- Closes the underside of a glider's body between its right keel and the right wing root.
- Datum: x outboard, y aft from the nose, z up from the ground.
- Keel: outer face at x 43. The belly line there runs through (y, z) 0/90, 16/77, 123/20, 210/20, 252/40 and 350/113.
- Root ribs: inner face at x 130.5. The line at x 132 runs through 64/90, 68/87, 77/82, 176/82, 231/108 and 236/111.
- The wing beam and its spar cross the root rib line between y 115 and 140.
- The body's upper skin meets it at the nose edge and the tail edge.
- Two more skins butt against its sides: the belly pan ends at x 43, and the wing's lower skin begins at x 132. Tapes over these seams cover it up to x 55 and from x 123.
- The body's rear former, 1.5 mm thick, is glued to it at y 251, from the keel to x 88.
- Loaded, the glider must balance on two fingertips between y 162 and 178. The user needs to find both limits from below, near the root.
- Air load: 320 Pa on average in a 4 g pull-out.
- Dry; 100 a year; no dies.

The two given lines have matching slopes, so flat facets join them and one sheet covers all five with four scored folds. It is laser-cut from 1 mm card. The widest facet spans about 108 mm between keel and rib, and bends at 0.00032 × 108² / 8 / (1² / 6) = 2.8 MPa, well under the 10 of dry card.

Butt edges of 1 mm would hold no glue, so 7 mm flaps fold inward: four on the keel and three on the root ribs. The rib flaps leave y 110 to 142 free, where the beam and spar pass.

The balance limits are two scored ticks, 18 mm long, at y 162 and 178. The laser makes them in the same pass as the folds, so they cannot be left out or put in the wrong place.

The model, in FreeCAD:

```python
"""Right belly. Here x runs to the left from the middle of the body, so outboard is -x and the part lies between x -43 and -132."""

import math
import FreeCAD as App
import Part
from FreeCAD import Vector

SKIN = 1
BOARD = 1.5  # ribs, former, floor, plies of the joiner
GLUE = 0.1  # glue line, and play on each side of a tab
SEAM = 0.3  # between two skins that butt
SCORE_WIDTH, SCORE_DEPTH = 0.6, 0.25  # every fold is scored on its outer face
FLAP, RELIEF = 7, (1.2, 3)  # depth of a glue flap; width and depth of the cut on each side of it
KEEL_X = 43
ROOT_X = 132
SKID_DEPTH = 20  # under the belly
BODY_NOSE = ((0, 90), (64, 90))  # (y, z) at the keel and at the root
BODY_TOP = (  # slope of a facet, y of its rear crease at the keel and at the root
    (46, 18, 81), (14.5, 81, 100), (10, 144, 142), (-3, 217, 208), (-15, 283, 222), (-1, 337, 230), (7, 350, 236))
BODY_CHIN = ((-39, 77, 87), (-28, SKID_DEPTH, 82))  # slope, z of its rear crease at the keel and at the root
BELLY_END = (210, 176)  # where the level belly ends, at the keel and at the root
BELLY_RISE, TAIL_RISE = 25, 37  # slopes of the two rear facets underneath
TAIL_DEPTH = 1.9
BALANCE_Y, BALANCE_X = (162, 178), (100, 115)  # two ticks under each root: loaded, it balances between them
BELLY_KEEL_FLAPS = ((-2, 88, 114), (-3, 135, 195), (-4, 218, 242), (-5, 264, 292))
BELLY_ROOT_FLAPS = ((-3, 84, 110), (-3, 142, 162), (-4, 184, 206))


def tan(degrees):
    return math.tan(math.radians(degrees))


def facet(*corners):
    return Part.Face(Part.makePolygon([*corners, corners[0]]))


def block(corner, length, width, height):
    """A box from its corner and the vectors of its three edges."""
    return facet(corner, corner + length, corner + length + width, corner + width).extrude(height)


def run(p, slope, y):
    return Vector(p.x, y, p.z + (y - p.y) * tan(slope))


def drop(p, slope, z):
    return Vector(p.x, p.y + (z - p.z) / tan(slope), z)


def meet(p, slope_p, q, slope_q):
    return run(p, slope_p, (q.z - p.z + p.y * tan(slope_p) - q.y * tan(slope_q)) / (tan(slope_p) - tan(slope_q)))


def top_line(nose, rows, k):
    line = [nose]
    for row in rows:
        line.append(run(line[-1], row[0], row[1 + k]))
    return line


def body_section(x, k):
    """Corners from the nose aft: those on top, and those underneath."""
    top = top_line(Vector(x, *BODY_NOSE[k]), BODY_TOP, k)
    under = [top[0]]
    for row in BODY_CHIN:
        under.append(drop(under[-1], row[0], row[1 + k]))
    level_end, tail = run(under[-1], 0, BELLY_END[k]), top[-1] - Vector(0, 0, TAIL_DEPTH)
    return top, [*under, level_end, meet(level_end, BELLY_RISE, tail, TAIL_RISE), tail]


class Surface:
    """Flat facets between two sections. Creases count from 0 at the nose: 1, 2 ... on top, -1, -2 ... underneath."""

    def __init__(self, *sections):
        self.first, self.last = 1 - len(sections[0][1]), len(sections[0][0]) - 1
        self.inner, self.outer = ({k: (top if k > 0 else under)[abs(k)] for k in range(self.first, self.last + 1)} for top, under in sections)
        self.normal = {k: (self.outer[k] - self.inner[k]).cross(self.inner[k + 1] - self.inner[k]).normalize() for k in range(self.first, self.last)}

    def spot(self, u, x, lift=0):
        """Where crease u (a fraction lies between two), lifted off the outer surface, passes through the section at x."""
        k = math.floor(u)
        if u != k:
            return self.spot(k, x, lift) * (k + 1 - u) + self.spot(k + 1, x, lift) * (u - k)
        n, m = self.normal[max(k - 1, self.first)], self.normal[min(k, self.last - 1)]
        p, way = self.inner[k] + (n + m) * (lift / (1 + n.dot(m))), self.outer[k] - self.inner[k]
        return p + way * ((x - p.x) / way.x)

    def point(self, k, x, y, lift=0):
        """The point of facet k (from crease k to k + 1) over x, y."""
        n, p = self.normal[k], self.inner[k] + self.normal[k] * lift
        return Vector(x, y, p.z - (n.x * (x - p.x) + n.y * (y - p.y)) / n.z)

    def rails(self, creases, start, end, lift=-SKIN):
        return [(self.spot(u, start, lift), self.spot(u, end, lift)) for u in creases]


SIDE = Surface(body_section(KEEL_X, 0), body_section(ROOT_X, 1))


def trimmed(corners, origin, inward):
    """The corners of what is left of a convex face on the inward side of a plane."""
    kept = []
    for p, q in zip(corners, corners[1:] + corners[:1]):
        u, v = (p - origin).dot(inward), (q - origin).dot(inward)
        if u >= 0:
            kept.append(p)
        if u * v < 0:
            kept.append(p + (q - p) * (u / (u - v)))
    return kept


def fold(faces, creases, thick):
    """One sheet through flat faces, given by their corners, that meet at creases: each face is extruded, each fold revolved.
    A fold is scored, and so thinner."""
    faces, folds = list(faces), []
    normals = [(face[1] - face[0]).cross(face[2] - face[1]).normalize() for face in faces]
    for k, (a, _) in enumerate(creases):
        n, m = normals[k : k + 2]
        angle, axis = n.getAngle(m), n.cross(m).normalize()
        radius = max(thick, SCORE_WIDTH / angle)
        ends = []
        for j, inward in ((k, n.cross(axis)), (k + 1, axis.cross(m))):
            origin = a + inward * (radius * math.tan(angle / 2))
            faces[j] = trimmed(faces[j], origin, inward)
            along = [(v - a).dot(axis) for v in faces[j] if abs((v - origin).dot(inward)) < 1e-4]
            ends.append((origin, min(along), max(along)))
        start, depth = ends[0][0], n * (thick - SCORE_DEPTH)
        p, q = start + axis * max(e[1] for e in ends), start + axis * min(e[2] for e in ends)
        profile = facet(p, q, q + depth, p + depth)
        folds.append(profile.revolve(start - n * radius, axis, math.degrees(angle)))
    plates = [facet(*face).extrude(normal * thick) for face, normal in zip(faces, normals)]
    return plates[0].multiFuse(plates[1:] + folds).removeSplitter()


def strip(rails, thick=SKIN):
    """A sheet folded along a row of straight rails, which lie on its inner face."""
    return fold([[a, b, d, c] for (a, b), (c, d) in zip(rails, rails[1:])], rails[1:-1], thick)


def flapped(skin, surface, x, way, flaps):
    """The skin with flaps folded in from one edge, to be glued on the face at x, which lies outboard (1) or inboard (-1) of it."""
    for k, *ends in flaps:
        n = surface.normal[k]
        a, b = (surface.point(k, x - way * (GLUE + SKIN), y, -SKIN) for y in ends)
        if n.cross(b - a).x * way < 0:
            a, b = b, a
        out, inward = n.cross(b - a).normalize(), Vector(0, -n.y, -n.z).normalize()
        margin = (b - a).normalize() * RELIEF[0]
        corner = a - margin - out * RELIEF[1] - n * (2 * SKIN)
        skin = skin.cut(block(corner, b - a + margin * 2, out * FLAP, n * (4 * SKIN)))
        flap = strip([(a + step, b + step) for step in (out * -(RELIEF[1] + SKIN), Vector(), inward * FLAP)])
        skin = skin.fuse(flap).removeSplitter()
    return skin


def scored(skin, surface, lines):
    """The skin with further scores; each line is a facet and the (x, y) of its ends."""
    for k, *line in lines:
        n = surface.normal[k]
        a, b = (surface.point(k, *end) for end in line)
        width = n.cross(b - a).normalize() * SCORE_WIDTH
        skin = skin.cut(block(a - width * 0.5 - n * SCORE_DEPTH, b - a, width, n * (2 * SCORE_DEPTH)))
    return skin


SIDE_START = KEEL_X + SEAM
SIDE_END = ROOT_X - 2 * SEAM
BALANCE_TICKS = [(-3, (BALANCE_X[0], y), (BALANCE_X[1], y)) for y in BALANCE_Y]
AT_NOSE = 0.01  # a skin starts this share of its facet behind the nose edge


def side_belly():
    """With flaps for the keel and the root ribs, and the ticks for the balance"""
    skin = strip(SIDE.rails((-5, -4, -3, -2, -1, -AT_NOSE), SIDE_START, SIDE_END))
    skin = flapped(flapped(skin, SIDE, KEEL_X, -1, BELLY_KEEL_FLAPS), SIDE, ROOT_X - BOARD, 1, BELLY_ROOT_FLAPS)
    return scored(skin, SIDE, BALANCE_TICKS)


part = side_belly()

result = part.mirror(Vector(0, 0, 0), Vector(1, 0, 0))
Part.show(result)
```
